This hatch cover closes the battery bay of a 1.1 m model aeroplane and lets in cooling air. Positions are x aft, y sideways from the centre plane, z up, in mm.

- Opening in side view: (18, 188), (47, 160), (170, 166), (170, 226), (178, 234), then up; corner radii 10, 14 and 8 at the second, third and fourth points; the shell stands back 0.3 mm.
- Outside flush with the body: crown at z 171, 207 and 237 at x 28, 90 and 178; half width about 42 at x 90 and 45 at x 135, near the opening.
- Front catch: a fixed lip whose underside rises from (26, 162) to (36, 167.6).
- Side guides at y ±39.8, x 120 to 136, from z 156 up to the opening's edge.
- Rear catch: an 8 × 2 mm magnet, face up at (160, 0, 220); an equal one goes in the cover.
- Plug and leads need z up to 180 for x 65 to 150, within y ±10.
- Removed by hand, without tools.
- Light; the maker's foam fills no wall under 3 mm.
- 20,000 a year.

The cover has to fit flush, come off by hand and weigh little. I mould it in foam as a shell with a nominal 3.4 mm wall, just above what the press fills. The mould parts along the hatch line; a small slide, drawn forward and down along the tongue's upper face, forms the gap above the tongue, which the cover's nose overhangs by nearly 5 mm. Drawn level, the slide would catch by 1.6 mm behind the nose's lower edge; along the tongue about 0.3 mm still catches, and the foam yields to that.

A 12 mm wide tongue hooks under the front lip with about 0.4 mm of play, so the cover tilts in nose first. Two lugs, 16 × 4 mm, come down inside the side guides with 0.3 mm each side; their lower edges are chamfered to find the way in. At the rear a boss ends at z = 220 and holds the second magnet in an 8.1 mm seat, so the two magnets meet face to face.

The air scoop is a trough sunk into the crown. Its floor starts at the skin at x = 42 and widens from 12 to 20 mm before it opens into the bay at x = 72. A lining keeps the trough closed until there, and stays above the battery plug; its floor is 3.1 mm thick at the front and 3.3 mm at the rear, just above what the press fills.

CAD program (build123d, mm):

```python
"""Canopy."""

import functools
import math
from build123d import *

POD = [
    (5, 133, 1.5, 2.5, 135, 1, 2.2, 136.4, 1.6, 137.5, 0.4),
    (5.5, 125, 6, 10, 134, 4, 9, 140, 7, 145, 2),
    (12, 115, 12, 21, 132, 8, 19, 147, 14, 157, 3),
    (28, 105, 19, 32, 128, 12, 29, 153, 22, 172, 5),
    (54, 95, 26, 41, 123, 14, 37, 158, 29, 189, 7),
    (90, 88, 30, 47, 117, 14, 43, 158, 36, 208, 8),
    (135, 83, 32, 50, 114, 12, 46, 153, 42, 227, 9),
    (180, 81, 32, 51, 114, 9, 46, 146, 45, 239, 8),
    (225, 81, 31, 51, 116, 6, 43, 141, 43, 241, 5),
    (270, 84, 28, 49, 120, 4, 35, 140, 36, 241, 4),
    (310, 88, 24, 46, 123, 3, 26, 142, 27, 241, 4),
    (340, 92, 21, 42, 125, 3, 18, 144, 19, 241, 4),
    (358, 95, 19.5, 39, 126.5, 3, 13, 145, 13, 241, 4),
    (364, 96, 19, 38, 127, 3, 12, 145, 11, 236, 4),
    (367, 96.5, 18.75, 37.5, 127.25, 3, 12, 145, 10, 195, 4),
    (370, 97, 18.5, 37, 127.5, 3, 12, 145, 9, 158, 3),
    (376, 98, 18, 36, 128, 3, 12, 145, 8, 151, 1.5),
    (394, 101, 16.5, 33, 129.5, 3, 13, 144, 8, 148, 1),
    (440, 105, 13, 26, 131, 3, 14, 142, 8, 146, 1),
    (510, 106, 12, 23, 131, 3, 14, 141, 8, 145, 1),
    (580, 106, 12, 22, 131, 3, 14, 141, 8, 145, 1),
    (650, 103, 12, 23, 130, 3, 14, 140, 8, 144, 1),
    (710, 99, 12, 27, 129, 3, 15, 138, 8, 142, 1),
    (755, 95, 10, 26, 128, 3, 15, 136, 8, 139, 1),
    (776, 93, 8, 21, 128, 3, 13, 134, 7, 136, 1),
    (784, 100, 8, 18, 128, 2, 12, 133, 7, 135, 1),
    (800, 125, 8, 12, 128, 1, 9, 131, 6, 132, 0.5),
]
POD_WALL, BOOM_WALL, BOOM_FROM, ROOM_FROM, ROOM_TO = 3.4, 3.2, 250, 16, 782
PYLON_FROM, PYLON_TO, PYLON_WALL = 350, 380, 6  # the room ends this far ahead of the pylon's back
GLUE_GAP = 0.1
LEAD_IN = 0.8
HATCH = [(18, 188), (47, 160, 10), (170, 166, 14), (170, 226, 8), (178, 234), (178, 260), (18, 260)]
SCOOP_FROM, SCOOP_TO, SCOOP_FLOOR, SCOOP_LIP_Y, SCOOP_Y = (42, 181), (72, 185), 3.5, 6, 10
TONGUE, TONGUE_Y = [(29, 159.5), (29, 163.3), (37, 167.8), (37, 174.5), (42, 179), (48, 180), (48, 162), (44, 159.5)], 6
LUG_X, LUG_Y, LUG_L, LUG_W, LUG_Z = 128, 37.5, 16, 4, 158  # canopy locating lugs
MAGNET_X = 160
MAGNET_Z = 220
MAGNET_D = 8
MAGNET_T = 2


def flipped(v):
    return Vector(v.X, -v.Y, v.Z)


def slab(x0, x1, y0, y1, z0, z1):
    return Solid.make_box(x1 - x0, y1 - y0, z1 - z0, Plane((x0, y0, z0)))


def bar(start, end, d):
    run = Vector(end) - Vector(start)
    return Solid.make_cylinder(d / 2, run.length, Plane(start, z_dir=run))


def outline(corners):
    """A face in the XY plane through (x, y) or (x, y, corner radius)."""
    with BuildSketch() as sketch:
        Polygon(*(c[:2] for c in corners), align=None)
        for corner in (c for c in corners if len(c) > 2):
            fillet(sketch.vertices().sort_by_distance((*corner[:2], 0))[0], corner[2])
    return sketch.face()


def across(corners, y0, y1):
    """A side profile (x, z) drawn out from y0 to y1."""
    return Solid.extrude(Pos(0, y0, 0) * Rot(90, 0, 0) * outline(corners), (0, y1 - y0, 0))


def faired(rows, per=2):
    """Rows on the cubic spline that the given rows steer."""
    rows = [[2 * a - b for a, b in zip(rows[0], rows[1])], *rows, [2 * a - b for a, b in zip(rows[-1], rows[-2])]]
    shares = [((1 - t) ** 3, 3 * t**3 - 6 * t * t + 4, -3 * t**3 + 3 * t * t + 3 * t + 1, t**3) for t in (k / per for k in range(per))]
    return [[sum(w * v for w, v in zip(share, column)) / 6 for column in zip(*rows[k:k + 4])] for k in range(len(rows) - 3) for share in shares] + [rows[-2]]


def pod_frame(x, keel, bilge, chine, chine_z, chine_round, shoulder, shoulder_z, eave, top, crown):
    """The points that steer a half section, from the keel to the top."""
    eave_z = top - crown
    return [Vector(x, y, z) for y, z in [(0, keel), (bilge, keel), (chine, chine_z - chine_round), (chine, chine_z + chine_round), (shoulder, shoulder_z),
            ((3 * shoulder + eave) / 4, (3 * shoulder_z + eave_z) / 4), (eave, eave_z), (eave * 0.75, top), (0, top)]]


def pod_loft(frames):
    knots = [0, 0, 0, 0, 1, 2, 3, 4, 5, 6, 6, 6, 6]
    return Solid.make_loft([Wire([Edge.make_bspline(points, knots, 3), Edge.make_line(points[-1], points[0])]) for points in frames])


@functools.cache
def pod():
    """The right half of pod, pylon and boom."""
    return pod_loft([pod_frame(*row) for row in faired(POD, 3)])


@functools.cache
def pod_room():
    """The room inside it: each section one wall further in."""
    frames, rooms = [pod_frame(*row) for row in POD], []
    for before, points, after in zip(frames[1:], frames[2:], frames[3:]):
        x, ring, room = points[0].X, [flipped(points[1]), *points, flipped(points[-2])], []
        pylon = PYLON_FROM < x < PYLON_TO
        for k, point in enumerate(points):
            along = (ring[k + 2] - point).normalized() + (point - ring[k]).normalized()
            inward, run = Vector(0, -along.Z, along.Y).normalized(), after[k] - before[k]
            depth = (POD_WALL if x < BOOM_FROM else BOOM_WALL) * min(math.hypot(1, run.dot(inward) / run.X), 1.15 if pylon else 1.7) * (2 / along.length) ** 1.5
            room += [x - PYLON_WALL * pylon, (point + inward * depth).Y, (point + inward * depth).Z]
        rooms.append(room)
    return pod_loft([[Vector(row[k:k + 3]) for k in range(0, len(row), 3)] for row in faired(rooms, 3) if ROOM_FROM <= row[0] <= ROOM_TO])


def hatch(gap):
    side = outline(HATCH)
    side = Face(side.outer_wire().offset_2d(gap, Kind.INTERSECTION)) if gap else side
    return Solid.extrude(Pos(0, -60, 0) * Rot(90, 0, 0) * side, (0, 120, 0))


def scoop(wall):
    """The canopy's air scoop, or with wall the trough that lines it."""
    (x0, z0), (x1, z1) = SCOOP_FROM, SCOOP_TO
    ends = [(x0 - wall, SCOOP_LIP_Y + wall, z0 - wall), (x1 + (0 if wall else 1), SCOOP_Y + wall, z1 - wall)]
    return Solid.make_loft([Wire.make_polygon([(x, -y, z), (x, y, z), (x, y + 1, 215), (x, -y - 1, 215)]) for x, y, z in ends], True)


def canopy_lugs():
    lugs = [slab(LUG_X - LUG_L / 2, LUG_X + LUG_L / 2, y - LUG_W / 2, y + LUG_W / 2, LUG_Z, 172) for y in (LUG_Y, -LUG_Y)]
    return [lug.chamfer(LEAD_IN, None, lug.edges().group_by(Axis.Z)[0]) for lug in lugs]


@functools.cache
def canopy_outside():
    half = pod() & hatch(0)
    return half.fuse(half.mirror(Plane.XZ)).solid()


@functools.cache
def canopy_room():
    half = pod_room() & slab(24, 186, -1, 60, 150, 260)
    pads = [slab(LUG_X - LUG_L / 2 - 2, LUG_X + LUG_L / 2 + 2, y - 9, y + 9, 140, 250) for y in (LUG_Y + 6, -LUG_Y - 6)]
    return half.fuse(half.mirror(Plane.XZ)).cut(scoop(SCOOP_FLOOR), *pads, Solid.make_cone(7.5, 8.5, 30, Plane((MAGNET_X, 0, MAGNET_Z)))).solid()


def canopy_magnet_seat():
    return bar((MAGNET_X, 0, MAGNET_Z - 1), (MAGNET_X, 0, MAGNET_Z + MAGNET_T), MAGNET_D + GLUE_GAP)


with BuildPart() as canopy:
    add(canopy_outside())
    add([canopy_room(), canopy_magnet_seat()], mode=Mode.SUBTRACT)
    add(scoop(0), mode=Mode.SUBTRACT)
    add([across(TONGUE, -TONGUE_Y, TONGUE_Y), *canopy_lugs()])

result = canopy.part
```
